- Supports the lower end of a vertical 25 x 10 mm ball screw on a router's head. The upper end is held axially elsewhere, so this end must be free to grow.
- Datum: the screw's axis. The mounting plate's face lies 35 mm behind it: aluminium, 25 mm thick, with two M8 threads 38 mm either side of the axis and 3 mm above the bearing's middle. In front, the slide's plate passes 35 mm from the axis.
- Bearing: sealed 6004, 20 x 42 x 12 mm, with a circlip under it on the screw. The screw's full 25 mm diameter begins right above the bearing.
- On top: a ring buffer, 40 mm outside, 27 mm inside, glued on. It meets the ball nut if the slide overruns.
- Loads: light radial load in use; 14 kN downward if the motor drives the slide onto the buffer at peak torque.
- 120 a year.

A bearing seat with its axis parallel to a mounting face calls for milling. The block is cut from C45 bar, 65 x 100 mm and 24 mm high, then faced, bored and drilled.

The 42 mm seat opens downward and is 18 mm deep for a 12 mm bearing, so the bearing can shift 3 mm either way as the screw warms. A 6 mm lip above carries the buffer. Its hole is 28 mm, because the 25 mm screw reaches into it.

Two M8 x 70 screws pass from the front, sunk 10 mm, and reach 15 mm into the plate. They stand 38 mm out, leaving 12.5 mm of steel beside the seat.

The crash load is the weak point. 14 kN at 35 mm, levering on the lower edge 12 mm below the screws, draws about 20 kN on each, close to the 21 kN proof load of a class 8.8 M8. After such a crash the screws are replaced and the block is set in line again. The block is blackened, which leaves the seat to size.

The model, in CadQuery:

```python
"""Floating block."""

import cadquery as cq

CLEAR = {3: 3.4, 4: 4.5, 5: 5.5, 6: 6.6, 8: 9, 10: 11, 12: 13.5, 14: 15.5, 16: 17.5}
SINK = {5: 10, 6: 11, 8: 15}  # counterbores of cap screws

BLOCK_H = 40
SEAT_T = 15
BEAM_W = 250
Y_SEAT_U = BEAM_W / 2 + SEAT_T
PLATE_T = 25
Y_PLATE_U = Y_SEAT_U + BLOCK_H
Y_FRONT = Y_PLATE_U + PLATE_T
SCREW_U = 240
FLOAT = (20, 42, 12)
BEARING_BLOCK = (65, 100)
BLOCK_SCREW_V = 38
FLOAT_H = 24
SCREW_WAY = 28

FLOAT_SCREWS = [(-BLOCK_SCREW_V, 0), (BLOCK_SCREW_V, 0)]


def screw_block(high, back):
    """A length of the bar, centred on z = 0; the screw is the z axis, and the mounting plate lies toward -x."""
    return cq.Workplane("XY").box(*BEARING_BLOCK, high).translate((back + BEARING_BLOCK[0] / 2, 0, 0))


def make_floating_block():
    return (
        screw_block(FLOAT_H, Y_FRONT - SCREW_U)
        .faces("<Z").workplane(origin=(0, 0, 0))
        .cboreHole(SCREW_WAY, FLOAT[1], FLOAT[2] + 6)
        .faces(">X").workplane(origin=(0, 0, 0))
        .pushPoints(FLOAT_SCREWS)
        .cboreHole(CLEAR[8], SINK[8], 10)
    )


result = make_floating_block()
```
